One front leg of a drone needs an upright lower member that also hides a sensor's cable. It stands between two sockets bored 9.2, whose floors lie 58 apart; the lower is 8 deep and the upper 14.4. Heights count from the lower floor. M2 bolts cross fore and aft at 3.4 and 48.3; the upper one wears a PTFE sleeve of 2.7 that has to be a press fit. On the outer side, the 1.4 mm cable enters at 14 through a soft bush for a 4 mm hole, and the sensor's bracket is placed by an M2 set screw at 20.4. The cable leaves at the top. A hard landing pushes the foot, 15.6 below the lower floor, sideways or fore and aft with 40 N. 100 a year.

A straight hollow member with a few holes is best sawn from stock tube. I take 9 × 1 mm in 6061-T6, cut to 58 and anodised black.

The 7 mm bore decides whether the cable fits. Beside the 2.7 mm sleeve it leaves 2.15 mm, so the 1.4 mm cable passes with 0.75 to spare.

The worst section is at the upper bolt, whose holes lie in the most stressed fibres when the foot is pushed fore and aft. There 40 N × 64 mm acts on about 27 mm³, or 95 MPa, well under the alloy's yield of some 240.

The lower bolt hole is 2.2, as no cable passes it. The upper is 2.6, so that the sleeve grips. The 4 mm cable hole and the 2.2 mm set-screw hole go through the outer wall only.

CAD program (build123d, mm):

```python
"""Flow shin."""

from build123d import *

METAL_HOLE = {2: 2.2}
BOLT_SLEEVE = {2: (2.6, 8.6), 2.5: (3.2, 9.5)}
TUBE, TUBE_WALL = 9, 1
TUBE_BORE = TUBE - 2 * TUBE_WALL
SHIN_LENGTH = 58
KNEE_HEIGHT = 78
KNEE_STOP = 4.4
KNEE_LOWER_BOLT = 14.1
ELBOW_UP = 12.5
ELBOW_BOLT = 7.9
TYRE_D = 22.2
SKID_HEIGHT = TYRE_D / 2
SHIN_HEIGHT = KNEE_HEIGHT - KNEE_STOP - SHIN_LENGTH
RANGER_LEAD = 9.7
SLEEVE_SCREW = 12.4
FLOW_LEAD = 6
BUSH_D = 4
DOWN = (Align.CENTER, Align.CENTER, Align.MAX)
CUT = Mode.SUBTRACT


def spot(point, way):
    """A place whose z axis points along way: out of the work, toward a screw's head."""
    return Plane(origin=point, z_dir=way).location


def holes(places, d, depth, lead_in=0):
    with Locations(*places):
        Cylinder(d / 2, depth, align=DOWN, mode=CUT)
        if lead_in:
            Cone(d / 2, d / 2 + lead_in, lead_in, align=DOWN, mode=CUT)


SLEEVE_HEIGHT = SKID_HEIGHT + ELBOW_UP
SHIN_HOLES = (SKID_HEIGHT + ELBOW_BOLT - SHIN_HEIGHT, KNEE_HEIGHT - KNEE_LOWER_BOLT - SHIN_HEIGHT)
SHIN_LEADS = (SLEEVE_HEIGHT + FLOW_LEAD - SHIN_HEIGHT, KNEE_HEIGHT - RANGER_LEAD - SHIN_HEIGHT)
SHIN_PIN = SLEEVE_HEIGHT + SLEEVE_SCREW - SHIN_HEIGHT
BARE, SLEEVED = METAL_HOLE[2], BOLT_SLEEVE[2][0]
REAR_SHIN_BORES, FRONT_SHIN_BORES = ([(SHIN_HOLES[0], BARE), (SHIN_HOLES[1], d)] for d in (BARE, SLEEVED))


def round_tube(length, bores=()):
    with BuildPart() as tube:
        with BuildSketch():
            Circle(TUBE / 2)
            Circle(TUBE_BORE / 2, mode=CUT)
        extrude(amount=length)
        for z, d in bores:
            holes([spot((0, -TUBE / 2, z), (0, -1, 0))], d, TUBE)
    return tube.part


with BuildPart() as shin:
    add(round_tube(SHIN_LENGTH, FRONT_SHIN_BORES))
    holes([spot((-TUBE / 2, 0, SHIN_LEADS[0]), (-1, 0, 0))], BUSH_D, TUBE / 2)
    holes([spot((-TUBE / 2, 0, SHIN_PIN), (-1, 0, 0))], BARE, TUBE / 2)

result = shin.part
```
